This upright lever tilts a rotor drive: a servo cylinder pushes and pulls its top with up to 6.6 kN, level and in one plane. The pin's axis lies 129 mm above the steel plate that the lever stands on. Measured along the thrust from below the pin, that plate offers room for 66 mm one way and 46 mm the other. The cylinder's fork has a slot 22 mm wide and clears a radius of 29 mm round the pin; the pin runs in a spherical bearing with an outer ring 32 mm in diameter and 15 mm wide, which must sit in the middle of the lever's thickness. The joint at the foot is permanent, slurry is about, and the yearly number is 300.

The thrust lies in one plane, so a flat plate on edge carries it well. I take 20 mm S355, which leaves 1 mm on each side in the fork, and have it laser cut, welded to its base and powder coated.

The head is rounded to some 25 mm about the pin, inside the fork's 29 mm, and leaves 9 mm of steel round the bearing. From 50 mm there the plate widens to 84 mm at the foot. The bending moment grows the same way: 6.6 kN x 129 mm = 851 N m at the foot gives 36 MPa, and the stress halfway up is about equal.

The bearing's seat is bored after the laser, 0.025 mm under size for a press fit and 17.5 mm deep. That centres the 15 mm ring in the plate, against a shoulder with a 29 mm hole.

The part in build123d (millimetres):

```python
"""Cradle mast, drawn flat: x runs along the thrust, y is the height above the ground. The plate that it stands on ends at y = 236; the pin is at x = -18, y = 365."""

from collections import namedtuple
from build123d import *

BAR_T = 20
Spherical = namedtuple("Spherical", "bore d ball_w ring_w ball_d")
EYE_BEARING = Spherical(16, 32, 21, 15, 28.6)
CRADLE_Z = 221
CRADLE_T = 15
CRADLE_TOP = CRADLE_Z + CRADLE_T
EYE_R = 25
CYLINDER_Z, SIDE_PIN_Y = 365, -18
SEAT_TIGHT = 0.025
Z = Vector(0, 0, 1)
Drilling = namedtuple("Drilling", "at along d depth thread pitch reamed sink", defaults=(0, 0, False, 0))


def drilled(at, along, d, depth, reamed=False, sink=0):
    return Drilling(Vector(at), along, d, depth, reamed=reamed, sink=sink)


def drill(holes):
    """Cuts the holes in the part that is being built; a thread is plain at its major diameter."""
    for hole in holes:
        core = (hole.d - hole.pitch) / 2
        section = [(0, 0), (hole.d / 2, 0), (hole.d / 2, hole.depth), (0, hole.depth)]
        if hole.thread and hole.depth > hole.thread:
            section[2:] = [(hole.d / 2, hole.thread), (core, hole.thread), (core, hole.depth), (0, hole.depth + 0.6 * core)]
        if hole.sink:
            section[1:2] = [(hole.sink / 2, 0), (hole.d / 2, (hole.sink - hole.d) / 2)]
        frame = Plane(hole.at, z_dir=hole.along)
        revolve(frame * Plane.XZ.location * outline(section), Axis(hole.at, hole.along), mode=Mode.SUBTRACT)


def outline(corners):
    """A flat face through the corners (x, y); a third number rounds that corner."""
    face = Face(Wire.make_polygon([corner[:2] for corner in corners]))
    for x, y, radius in (corner for corner in corners if len(corner) == 3):
        face = face.fillet_2d(radius, [face.vertices().sort_by_distance((x, y, 0))[0]])
    return face if face.normal_at().Z > 0 else -face


def holes_at(places, d):
    """Round holes in the sketch that is being built."""
    with Locations(*places):
        Circle(d / 2, mode=Mode.SUBTRACT)


def eye(x, y):
    """The round end of a lever that points along +y, as two corners, anticlockwise."""
    return [(x + EYE_R, y + EYE_R, EYE_R - 1), (x - EYE_R, y + EYE_R, EYE_R - 1)]


def bearing_seat(bearing, at, depth):
    """The bored seat of a spherical bearing in the plate's upper face, and the hole through its shoulder."""
    return [drilled(at, -Z, bearing.d - SEAT_TIGHT, depth, sink=bearing.d + 1), drilled(at, -Z, bearing.d - 3, at[2])]


def eye_seat(x):
    """It holds the bearing in the middle of the plate."""
    return bearing_seat(EYE_BEARING, (x, CYLINDER_Z, BAR_T), (BAR_T + EYE_BEARING.ring_w) / 2)


MAST_EYE = eye_seat(SIDE_PIN_Y)
MAST_FOOT = (-62, 22)
corners = [(MAST_FOOT[0], CRADLE_TOP), (MAST_FOOT[1], CRADLE_TOP), (SIDE_PIN_Y + EYE_R, CYLINDER_Z - 35, 30), *eye(SIDE_PIN_Y, CYLINDER_Z),
                       (SIDE_PIN_Y - EYE_R, CYLINDER_Z - 35, 30)]
thickness = BAR_T
holes = ()
drillings = MAST_EYE

with BuildPart() as part:
    with BuildSketch():
        add(outline(corners))
        for places, d in holes:
            holes_at(places, d)
    extrude(amount=thickness)
    drill(drillings)

result = part.part
```
